We need the body of a life-size display dragonfly: head, thorax, slender abdomen and six legs, 90 to 110 mm long. Five a year, used indoors.

It stands on a strip 11 mm wide and 3 mm thick. Take the strip's top face as z = 0, with y toward the head. At the origin a 2.2 × 9.5 mm thread-forming screw comes up through the strip. A 1.6 mm hole goes through the strip at y = -7. Around that hole only a rib 2.6 mm wide reaches z = 0; beside it lie live films, their covers 0.2 mm lower. Don't touch them.

Wings hinge at x = ±9.75, just below z = 0, and swing from 43° below level to 46° above, between y = -14 and 32. Keep clear of them. Taped wires stand 0.9 mm above the strip behind y = -9.6. The body carries no wing load, only handling.

Five bodies a year can't pay for a mould, and thin legs and a long abdomen would need supports in most kinds of printing. Powder-printed PA12 needs none. It is painted black, with the seating faces masked.

The body is cut flat at z = 0, so it rests on the wood and passes over the film covers. The thorax rises steeply behind y = -5.5, which would leave a gap above the 1.6 mm hole. A sole 8.5 mm long and 2.6 mm wide fills that space and matches the rib. From it a 1.4 mm peg, 2.5 mm long with a 0.3 mm lead-in, sets the abdomen in line.

The screw passes 3 mm of strip and bites 6.5 mm into a 1.7 mm pilot, 8 mm deep. Two legs reach forward above the wings' highest position; the other four fold under the thorax. Feet of 0.9 mm are as thin as our printer makes reliably. With their centres at z = 0.2, the four folded feet would lose their undersides to the cut at z = 0 and be only 0.65 mm high, 0.25 mm too thin. So the ankle and foot points of those four legs lie at z = 0.6. There even the knuckles stay whole: those at the tips, 1.1 mm thick, clear the cut by 0.05 mm, and those at the ankles, 1.2 mm thick, just touch it. All six feet keep their 0.9 mm. Length comes to 99.5 mm.

The part in build123d (millimetres):

```python
"""Body. Head, thorax, abdomen and six legs in one."""

import math
from build123d import *

TAB_GAP = 3  # between the live films left and right of the rib
SEAT_PLAY = 0.2
SEAT_X = TAB_GAP / 2 - SEAT_PLAY
THORAX = [(7, 2, 8, 10.5, 12.5), (4.5, 4, 3.5, 10, 13.7), (2, 4.5, -0.5, 9.8, 14.3), (-0.5, 4.5, -2, 9.5, 14.3), (-3, 4.4, -1.5, 9.3, 14), (-5.5, 4, 0.5, 9, 13.2), (-8, 3, 5, 9, 12)]
KEEL = 0.3  # how much the thorax narrows toward its underside
EYE_AT, EYE_R, EYE_HALF_L, EYE_SPLAY = (2.4, 9.3, 11.2), 2.6, 3, 15
SKULL_AT, SKULL_R, SKULL_HALF_L = (0, 8.8, 9.2), 3, 4.3
FRONS_AT, FRONS_R, FRONS_HALF_L = (0, 12.6, 10.8), 2.1, 2.9
JAW_AT, JAW_R, JAW_HALF_L = (0, 11.4, 8.6), 2.2, 2.6
ABDOMEN_AT, ABDOMEN_DROOP = (0, -6, 8.8), 1.5
ABDOMEN_ROOT_R = 3.4
SEGMENTS = [(7.5, 4.1, 2.2), (6, 2.3, 2), (6, 1.9, 1.5), (9, 1.5, 1.3), (9.5, 1.5, 1.3), (10, 1.5, 1.4), (7, 1.6, 1.6), (7.5, 2.1, 2), (5.5, 2.2, 2), (5, 2.1, 1.8), (5, 1.7, 1.3)]
TAIL_TIP = 0.8
FRONT_LEG = [(3, 4.3, 9.5), (9.4, 1.2, 11.3), (13.8, 9.8, 13), (17.8, 13.2, 15)], (1.3, 1, 0.9)  # shin and foot are as thick as the printer needs
MIDDLE_LEG = [(1, 3, 5.5), (2.4, 6.6, 4), (1.8, 5.3, 0.6), (1.4, 7.6, 0.6)], (1.2, 1, 0.9)  # folded, with the foot clear of the cut at z = 0
HIND_LEG = [(1, -2.5, 4.5), (2.3, -7.6, 3.4), (1.8, -5.6, 0.6), (1.4, -7.9, 0.6)], (1.2, 1, 0.9)  # folded likewise
KNUCKLE = 0.1
SOLE_L, SOLE_H = 8.5, 8
PEG_Y = -7
PEG_D = 1.4
PEG_L = 2.5
PEG_LEAD_IN = 0.3
BODY_PILOT_DEPTH = 8
PILOT_D = 1.7
ON_FLOOR = (Align.CENTER, Align.CENTER, Align.MIN)
HANGING = (Align.CENTER, Align.CENTER, Align.MAX)


def spheroid(radius, half_length):
    """An egg that lies along x."""
    with BuildPart(mode=Mode.PRIVATE) as egg:
        with BuildSketch(Plane.XZ):
            Ellipse(half_length, radius)
            split(bisect_by=Plane.XZ)
        revolve(axis=Axis.X)
    return egg.part


def thorax():
    with BuildPart(mode=Mode.PRIVATE) as chest:
        for y, half, bottom, widest, top in THORAX:
            with BuildSketch(Plane.XZ.offset(-y)):
                with BuildLine():
                    circle = [(math.cos(math.radians(a)), math.sin(math.radians(a))) for a in range(-90, 270, 30)]
                    Spline([(half * c, widest + s * (top - widest)) if s > 0 else (half * c * (1 - KEEL * s * s), widest + s * (widest - bottom)) for c, s in circle], periodic=True)
                make_face()
        loft()
    return chest.part


def abdomen():
    """A string of barrel-shaped segments that runs along -y."""
    with BuildPart(mode=Mode.PRIVATE) as tail:
        with BuildSketch():
            with BuildLine():
                y, r = 0, ABDOMEN_ROOT_R
                for length, middle, rear in SEGMENTS:
                    ThreePointArc((r, y), (middle, y - length / 2), (rear, y - length))
                    y, r = y - length, rear
                TangentArc((0, y - TAIL_TIP), (r, y), tangent=(1, 0))
                Polyline((0, y - TAIL_TIP), (0, 0), (ABDOMEN_ROOT_R, 0))
            make_face()
        revolve(axis=Axis.Y)
    return tail.part


def leg(joints, diameters):
    with BuildPart(mode=Mode.PRIVATE) as limb:
        for start, end, d in zip(joints, joints[1:], diameters):
            run = Vector(end) - Vector(start)
            with Locations(Plane(origin=start, z_dir=run)):
                Cylinder(d / 2, run.length, align=ON_FLOOR)
            with Locations(Plane(origin=end, z_dir=run)):
                Sphere(d / 2 + KNUCKLE)
    return limb.part


with BuildPart() as body:
    add(thorax())
    with Locations(Location(ABDOMEN_AT, (ABDOMEN_DROOP, 0, 0))):
        add(abdomen())
    for at, radius, half_length in ((SKULL_AT, SKULL_R, SKULL_HALF_L), (FRONS_AT, FRONS_R, FRONS_HALF_L), (JAW_AT, JAW_R, JAW_HALF_L)):
        with Locations(at):
            add(spheroid(radius, half_length))
    eye = Location(EYE_AT, (0, EYE_SPLAY, -EYE_SPLAY)) * spheroid(EYE_R, EYE_HALF_L)
    for right in (eye, leg(*FRONT_LEG), leg(*MIDDLE_LEG), leg(*HIND_LEG)):
        add(right)
        mirror(right, about=Plane.YZ)
    split(bisect_by=Plane.XY)  # the flat that stands on the stick
    with BuildSketch():
        with Locations((0, -SOLE_L / 2)):
            SlotOverall(SOLE_L, 2 * SEAT_X, rotation=90)
    extrude(amount=SOLE_H)
    with Locations((0, PEG_Y)):
        Cylinder(PEG_D / 2, PEG_L, align=HANGING)
    chamfer(body.faces().sort_by(Axis.Z)[0].edges(), PEG_LEAD_IN)
    Cylinder(PILOT_D / 2, BODY_PILOT_DEPTH, align=ON_FLOOR, mode=Mode.SUBTRACT)

result = body.part
```
